In a small air gripper, a pair of these levers turns the piston's stroke into finger travel. Each turns on a fixed 3 mm shaft, the datum here, in a pocket 5.2 mm wide whose floor lies 5 mm behind the shaft. Beside the shaft, 7 mm away, a 3 mm roller moves 1.8 mm forward and back; it stands out 1.4 mm above and below a central tongue 2.2 mm thick, and both levers share it. Ahead, a slot 2.8 mm wide in the finger's pin, 4 mm high, reaches from 6.8 to 9.7 mm and must be carried 2 mm to each side. The finger can push back with 104 N while the roller pushes with 108 N. Hardening is by air cooling only, and 3,000 levers are needed a year.

Line contact at both ends calls for hard faces. Stainless 420 hardens in air, here to 52 HRC. The lever is milled from flat bar, then ground on both faces, in the bore and in the fork.

An 8 mm arm swings 14.5° each way to carry the pin 2 mm. Its round nose is 2.72 mm across for the 2.8 mm slot, and 3 mm thick, so it stays within the pin's height. The weakest place is the fork, whose prongs see 112 x 1.2 / 0.58 mm³ = about 230 MPa.

The fork is 1.3 mm thick and lies to one side of the tongue. Turned over, the same lever serves the other side of the gripper.

The shaft carries up to 170 N on 3 x 4.4 mm, or 13 MPa on average and about 30 MPa beside the fork, low enough for a greased plain bore. A heel behind the hub rests on the pocket's floor while the shaft is fitted.

CAD program (CadQuery, mm):

```python
"""Lever."""

import cadquery as cq

EDGE = 0.2
LEAD_IN = 0.3
PIVOT_Y = 9.5
NOSE_ARM = 8
POCKET_DEPTH = 14.5
SHAFT_D = 3
PIN_SLOT_W = 2.8
LEVER_T, HUB_R, LEVER_BORE = 5, 3, SHAFT_D + 0.03
NOSE_D, ARM_NECK_W, ARM_ROOT_W, LEVER_FILLET = PIN_SLOT_W - 0.08, 1.4, 4.8, 1.1
NOSE_T, NOSE_STEP = 3, 5
HEEL_R, HEEL_GAP = 2, 0.2  # with its heel on the pocket's floor and its fork home on the roller, a lever lies ready for its shaft
HEEL_Y = POCKET_DEPTH - PIVOT_Y - HEEL_GAP - HEEL_R
FORK_L, FORK_W, FORK_T, FORK_ROOT, FORK_CHAMFER = 8, 5.8, 1.3, 6.85, 0.5
ROLLER_D = 3
FORK_SLOT = ROLLER_D + 0.04


def bore(d, depth, chamfer=EDGE):
    """A through hole from z = 0 down, chamfered at each mouth."""
    r = d / 2
    return (
        cq.Workplane("XZ")
        .polyline([(0, 0), (0, -depth), (r + chamfer, -depth), (r, chamfer - depth), (r, -chamfer), (r + chamfer, 0)])
        .close()
        .revolve(360, (0, 0), (0, 1))
    )


def lever_blank():
    """The bell crank about its pivot, before the fork is slotted: nose toward -y, fork toward -x, heel toward +y."""
    blank = (
        cq.Workplane("XY", origin=(0, 0, -LEVER_T / 2))
        .circle(HUB_R)
        .extrude(LEVER_T)
        .polyline([(-ARM_ROOT_W / 2, 0), (-ARM_NECK_W / 2, -NOSE_ARM), (ARM_NECK_W / 2, -NOSE_ARM), (ARM_ROOT_W / 2, 0)])
        .close()
        .extrude(LEVER_T)
        .moveTo(0, -NOSE_ARM)
        .circle(NOSE_D / 2)
        .extrude(LEVER_T)
        .moveTo(-FORK_L / 2, 0)
        .rect(FORK_L, FORK_W)
        .extrude(LEVER_T)
        .moveTo(0, HEEL_Y)
        .circle(HEEL_R)
        .extrude(LEVER_T)
    )
    blank = blank.edges("|Z").filter(lambda e: e.Center().x > -FORK_ROOT).fillet(LEVER_FILLET)
    return blank.edges("|Z").edges("<X").chamfer(FORK_CHAMFER)


pivot_hole = bore(LEVER_BORE, LEVER_T, LEAD_IN)
lever = lever_blank()

# The nose is thinned, to lie within the drive pin's slot
nose_cut = cq.Workplane("XY").box(2 * HUB_R, NOSE_ARM, LEVER_T, centered=(True, False, False))
lever = lever.cut(nose_cut.translate((0, -NOSE_STEP - NOSE_ARM, NOSE_T / 2)))
lever = lever.cut(nose_cut.translate((0, -NOSE_STEP - NOSE_ARM, -NOSE_T / 2 - LEVER_T)))

# The fork lies beside the rod's tongue; its tips are chamfered to ride onto the tongue and the roller
fork_z = LEVER_T / 2 - FORK_T
lever = lever.cut(
    cq.Workplane("XY")
    .box(FORK_L, 4 * HUB_R, LEVER_T, centered=(False, True, False))
    .translate((-HUB_R - FORK_L, 0, fork_z - LEVER_T))
)
lever = lever.cut(
    cq.Workplane("XZ").moveTo(-FORK_L, fork_z).polygon(4, 2 * FORK_CHAMFER).extrude(FORK_W, both=True)
)
lever = lever.cut(
    cq.Workplane("XY")
    .moveTo(-FORK_L, 0)
    .slot2D(2 * (FORK_L - FORK_ROOT) + FORK_SLOT, FORK_SLOT)
    .extrude(LEVER_T)
)
lever = lever.cut(
    cq.Workplane("XY").moveTo(-FORK_L, 0).polygon(4, FORK_SLOT + 2 * LEAD_IN).extrude(LEVER_T)
)

lever = lever.cut(pivot_hole.translate((0, 0, LEVER_T / 2)))

result = lever
```
